- Closes the back of a charging plug's front piece, backs seven loose contacts against plugging (up to 100 N in all) and insulates them at 400 V.
- Datum: centre of the front piece's flat back; x right, y up, seen from the front.
- Fixing: three 2.9 mm screws on radius 20.5, at 90°, 210°, 330°. A gate stub under 0.5 mm high stands at 0/-9.3.
- Contacts: large at 0/0, ±16/0, ±8/-13.9, in 13 mm pockets; small at ±8/11.2, in 9 mm pockets. Their collars' backs lie 4 mm ahead of the datum.
- Barrels behind: large 10 mm, ending at 16 mm; small 6 mm, ending at 11. The centre one runs on and has a flat at y 4.2.
- Terminal screws: M4, 3.5 and 9.5 mm from the ends, facing ±60° on the right and ±120° on the left; M2.5, 4 mm from the small ends, facing up.
- A resistor, 3.5 x 9 mm, lies behind the right-hand small contact, from 12.5 mm, with its axis 0.5 mm below the contact's.
- 30,000 a year.

I make this one plate with everything growing fore and aft, so that a straight-pull mould forms it. Glass-filled nylon stays stiff beside warm terminals.

The plate is 2.5 mm thick. In front, spigots 3.7 mm long enter the pockets and stop 0.3 mm short of the collars: the contacts can float, yet the push lands on the plate. The spigots also lengthen the surface path from one contact to the next.

Behind, each of the four outer large barrels gets a 14 mm sleeve that reaches 3 mm past its end. Slots 4.9 mm wide, open to the rear, let the M4 screws through. Once started, the screws stand in the slots and stop the contacts turning. The centre contact has no sleeve; a hole with a flat keys it.

The right-hand small sleeve runs on as a 6 mm tube that holds the resistor's body, so its lead does not carry it. A shallow dimple clears the gate stub.

CAD program (OpenSCAD, mm):

```openscad
// Retainer. Its origin is the middle of the face that bears on the nose.

$fn = 96;
eps = 0.01;

DRAFT = 1;
FINE_DRAFT = 0.5;
PLAY = 0.15;
EARTH = [0, 0];
CP = [-8, 11.2];
PP = [8, 11.2];
POWER = [[[16, 0], 60], [[8, -13.9], -60], [[-8, -13.9], -120], [[-16, 0], 120]];  // L1, L2, L3, N, and the way their screws look
PILOT_WAY = 90;
NECK_D = 49;
SEAT_AT = 39;
BACK_AT = 45;
RETAINER_T = 2.5;
RETAINER_SCREW_R = 20.5;
// the nose is gated between three pockets, under a dimple in the retainer
SPRUE = [0, -9.3];
SPRUE_ROOM_D = 5;
SPRUE_ROOM_H = 0.6;

// Sockets for the 6 mm pins of IEC 62196-2 and for cores of 2.5 to 6 mm2 in DIN 46228 ferrules, and their rooms
LARGE_POCKET = 13;
LARGE_BARREL = 10;
LARGE_END_AT = 61;
LARGE_SLEEVE = 14;
LARGE_SCREW = 4;
LARGE_LAST_SCREW = 9.5;

// Sockets for the 3 mm pins of IEC 62196-2 and for cores of 0.5 to 0.75 mm2 in DIN 46228 ferrules, and their rooms
SMALL_POCKET = 9;
SMALL_BARREL = 6;
SMALL_END_AT = 56;
SMALL_SLEEVE = 9.5;
SMALL_WIRE = 1.8;
SMALL_SCREW = 2.5;
SMALL_LAST_SCREW = 4;

SOCKET_COLLAR_T = 2;
EDGE = 0.3;
SLEEVE_PAST = 3;
SPIGOT_L = BACK_AT - SEAT_AT - SOCKET_COLLAR_T - 2 * PLAY;
LUG_FLAT = 4.2;
LEAD_D = 0.8;
RESISTOR_D = 3.5;
RESISTOR_L = 9;
RESISTOR_AT = 57.5;
// its lead lies on the floor of the PP terminal, its body in a tube of the retainer
LEAD_X = (LEAD_D - SMALL_WIRE) / 2;
HOLDER_D = 6;
PP_MOUTH_D = 7;
SHUT_OFF = 3;
SLOT_PAST = 1;
CLEAR_D = 3.3;

LARGE_END = LARGE_END_AT + SLEEVE_PAST - BACK_AT;
SMALL_END = SMALL_END_AT + SLEEVE_PAST - BACK_AT;
RESISTOR_FLOOR = RESISTOR_AT - BACK_AT;
RESISTOR_MOUTH = RESISTOR_FLOOR + RESISTOR_L;

module flatted(d, flat, corner) {
    offset(r = corner) offset(delta = -corner)
        intersection() {
            circle(d = d);
            translate([-d, flat - 2 * d]) square(2 * d);
        }
}

// A round boss or core pin of diameter d at height z, narrowing along its length, which is negative downwards.
module drafted(z, d, length, draft = DRAFT) {
    tip = d - 2 * abs(length) * tan(draft);
    translate([0, 0, min(z, z + length)])
        cylinder(h = abs(length), d1 = length > 0 ? d : tip, d2 = length > 0 ? tip : d);
}

// The retainer's bore for the PP socket. It ends at the resistor's holder, and leans along the slot, where cavity and core shut.
module pp_bore() {
    length = RESISTOR_FLOOR + SPIGOT_L;
    intersection() {
        drafted(-RESISTOR_FLOOR, SMALL_BARREL, length + eps, -SHUT_OFF);
        drafted(SPIGOT_L + 2 * eps, PP_MOUTH_D, -length - 4 * eps, FINE_DRAFT);
    }
}

// a sleeve, slotted for the terminal screws
module sleeve(d, end, screw, last_screw, slot_x = 0) {
    slot_w = screw + 6 * PLAY;
    slot_h = SLEEVE_PAST + last_screw + screw / 2 + SLOT_PAST;
    inset = 2 * slot_h * tan(DRAFT);
    difference() {
        drafted(-RETAINER_T, d, RETAINER_T - end);
        translate([slot_x + d / 2, 0, -end - eps])
            linear_extrude(slot_h + eps, scale = [1 - inset / d, 1 - inset / slot_w])
                square([d, slot_w], center = true);
    }
}

module socket_bore(barrel, end) {
    drafted(SPIGOT_L + eps, barrel + 2 * PLAY, -SPIGOT_L - end - 2 * eps, -DRAFT);
}

// the earth socket is keyed by its flat
module earth_bore() {
    d = LARGE_BARREL + 4 * PLAY;
    flat = LUG_FLAT + 2 * PLAY;
    inset = (RETAINER_T + SPIGOT_L) * tan(DRAFT);
    hull() {
        translate([0, 0, -RETAINER_T - eps])
            linear_extrude(eps) flatted(d, flat, EDGE);
        translate([0, 0, SPIGOT_L])
            linear_extrude(eps) flatted(d - 2 * inset, flat - inset, EDGE - inset);
    }
}

module plate() {
    translate([0, 0, -RETAINER_T])
        linear_extrude(RETAINER_T)
            difference() {
                circle(d = NECK_D, $fn = 192);
                for (a = [90, 210, 330])
                    rotate(a) translate([RETAINER_SCREW_R, 0]) circle(d = CLEAR_D);
            }
}

difference() {
    union() {
        plate();

        // spigots back the sockets' collars and lengthen the creepage between them
        translate(EARTH) drafted(0, LARGE_POCKET - 2 * PLAY, SPIGOT_L);
        for (p = POWER)
            translate(p[0]) drafted(0, LARGE_POCKET - 2 * PLAY, SPIGOT_L);
        for (at = [CP, PP])
            translate(at) drafted(0, SMALL_POCKET - 2 * PLAY, SPIGOT_L);

        for (p = POWER)
            translate(p[0]) rotate(p[1])
                sleeve(LARGE_SLEEVE, LARGE_END, LARGE_SCREW, LARGE_LAST_SCREW);
        translate(CP) rotate(PILOT_WAY)
            sleeve(SMALL_SLEEVE, SMALL_END, SMALL_SCREW, SMALL_LAST_SCREW);
        translate(PP) rotate(PILOT_WAY) {
            sleeve(SMALL_SLEEVE, SMALL_END, SMALL_SCREW, SMALL_LAST_SCREW, LEAD_X + HOLDER_D / 2 + PLAY);
            // it runs on as the resistor's holder
            translate([LEAD_X, 0])
                drafted(-SMALL_END, HOLDER_D, SMALL_END - RESISTOR_MOUTH, FINE_DRAFT);
        }
    }

    translate([SPRUE[0], SPRUE[1], -SPRUE_ROOM_H])
        cylinder(h = SPRUE_ROOM_H + eps, d = SPRUE_ROOM_D);

    for (p = POWER)
        translate(p[0]) socket_bore(LARGE_BARREL, LARGE_END);
    translate(CP) socket_bore(SMALL_BARREL, SMALL_END);
    translate(PP) rotate(PILOT_WAY) {
        translate([LEAD_X, 0])
            drafted(-RESISTOR_FLOOR + eps, RESISTOR_D + PLAY, -RESISTOR_L - 2 * eps, -FINE_DRAFT);
        pp_bore();
    }
    translate(EARTH) earth_bore();
}
```
